A robot tool coupling centres on two pins 42 mm apart along X. The other pin fixes the position in X and Y; this one only stops rotation. Heights are from the tool face, z = 0, which must stay clear.

Requirements:
- Stand in an aluminium body: 8 H6 bore from z 1.2 to 10.5, with a recess below it 8.9 mm wide in Y.
- Enter a hardened bush: 5 mm bore from z 26.3 to 32.2, with a 7.4 mm conical mouth at z 24.2.
- Pass through a moving slide: 8.6 mm opening up to z 17.8, 7 mm slot from there to z 24. The slide stops against a 6.6 mm round between z 17.8 and 21.
- Take 1,429 N along Y at z 27.
- Accept pitch differences of up to 0.09 mm between halves.
- 1,000 a year.

Bending settles the shape. At z = 17.3, where the pin narrows to the 6.6 mm collar, the moment is 1,429 × 9.7 Nmm and the stress about 490 MPa. The pin is therefore turned from 42CrMo4, hardened and ground. Cones join foot, collar and guide, with 4 mm radii at their narrow ends instead of notched steps.

The foot is 8.03 mm across for a press fit. It goes in from the tool face up to a 9.6 mm head, which lies 0.2 mm below that face. Two flats, 8.8 mm apart, set the head's angle in the recess.

That angle matters because the guide, 4.97 mm across, is ground back by 0.08 mm toward +X and −X from z = 25 up. It stays close in Y, where it must stop rotation, and gives way in X to pitch errors.

A slim taper and a chamfered nose lead it into the bush. Centre holes at both ends serve the grinding. On the sharp edges of plain 1.8 mm drillings a grinding centre would not run true, so both mouths are countersunk at 60° to 2.6 mm across; the tip's end face, 3.27 mm across, has room for that.

The model, in build123d:

```python
"""Small centring pin."""

from math import radians, tan
from build123d import *

DRILL_POINT = 140
LOOSE_H = 19
SUNK = 0.2  # the head lies this far under the tool face, so that the body alone seats
BOSS_H = 5
BOSS_TOP = LOOSE_H + BOSS_H
SMALL_PIN_D = 5
PIN_PLAY = 0.03  # the press closes the bush by half of it
PIN_RELIEF, PIN_RELIEF_Z = 0.08, 25  # the small pin is ground back toward +X and -X, as a diamond pin is: the pitches may differ by 0.09
PIN_TOP = 34
PIN_TAPER, PIN_NOSE = (0.35, 2), 0.5  # lead-in (a side, length), and the chamfer beyond it
PIN_CENTRE = (1.8, 2.5)  # centre holes
PIN_SINK_D, PIN_SINK = 2.6, 60  # their countersinks, in which the grinding centres seat: diameter, degrees
COLLAR_D, COLLAR_Z, COLLAR_TOP = 6.6, 17.3, 21  # the slide's outer stop
PIN_BLEND = 4  # radius at the narrow end of both cones
FOOT_D, FOOT_TOP, FOOT_PRESS = 8, 13, 0.03
PIN_HEAD_D, PIN_HEAD_Z, PIN_FLATS = 9.6, 1.2, 8.8  # the head stops the pin, and its flats clock it
UP = (Align.CENTER, Align.CENTER, Align.MIN)
BOTH = (1, -1)


def slope(angle):
    return tan(radians(angle))


def facing(at, out):
    """The place of a hole or screw whose mouth lies at a point and looks along out."""
    return Plane(origin=at, z_dir=out).location


def turned(profile):
    """A solid of revolution about Z through (radius, z) points."""
    with BuildPart(mode=Mode.PRIVATE) as solid:
        with BuildSketch(Plane.XZ):
            with BuildLine():
                Polyline(*profile, close=True)
            make_face()
        revolve(axis=Axis.Z)
    return solid.part


def hole(*steps, lead=0.0, point=180, above=0.0):
    """Cuts a stepped hole down from each current location; steps are (diameter, depth from the mouth)."""
    mouth = steps[0][0] / 2 + lead
    profile = [(0, above), (mouth, above)] + [(mouth, 0)] * bool(lead and above)
    for k, (d, depth) in enumerate(steps):
        if k or lead:
            profile.append((d / 2, -steps[k - 1][1] if k else -lead))
        profile.append((d / 2, -depth))
    profile.append((0, -depth - round(d / 2 / slope(point / 2), 6)))
    add(turned(profile), mode=Mode.SUBTRACT)


def pin_profile(d):
    """(radius, z) from the head to the tip; z = 0 on the tool face."""
    head, foot, collar, guide = PIN_HEAD_D / 2, (FOOT_D + FOOT_PRESS) / 2, COLLAR_D / 2, (d - PIN_PLAY) / 2
    neck = guide - PIN_TAPER[0]
    return [
        (head, SUNK), (head, PIN_HEAD_Z), (foot, PIN_HEAD_Z), (foot, FOOT_TOP), (collar, COLLAR_Z), (collar, COLLAR_TOP), (guide, BOSS_TOP),
        (guide, PIN_TOP - PIN_NOSE - PIN_TAPER[1]), (neck, PIN_TOP - PIN_NOSE), (neck - PIN_NOSE, PIN_TOP)]


d = SMALL_PIN_D
relief = PIN_RELIEF

with BuildPart() as pin:
    add(turned([(0, SUNK), *pin_profile(d), (0, PIN_TOP)]))
    fillet([edge for edge in pin.edges().filter_by(GeomType.CIRCLE) if round(edge.arc_center.Z, 3) in (COLLAR_Z, BOSS_TOP)], PIN_BLEND)
    Box(2 * PIN_HEAD_D, PIN_FLATS, PIN_TOP, align=UP, mode=Mode.INTERSECT)
    with Locations(Pos(0, 0, PIN_TOP), facing((0, 0, SUNK), (0, 0, -1))):
        hole(PIN_CENTRE, point=DRILL_POINT)
        hole((PIN_SINK_D, 0), point=PIN_SINK, above=SUNK)
    if relief:
        for s in BOTH:
            with BuildSketch(Plane.XY.offset(PIN_RELIEF_Z)):
                Circle(d)
                with Locations((s * relief, 0)):
                    Circle((d - PIN_PLAY) / 2, mode=Mode.SUBTRACT)
            extrude(amount=PIN_TOP, mode=Mode.SUBTRACT)

result = pin.part
```
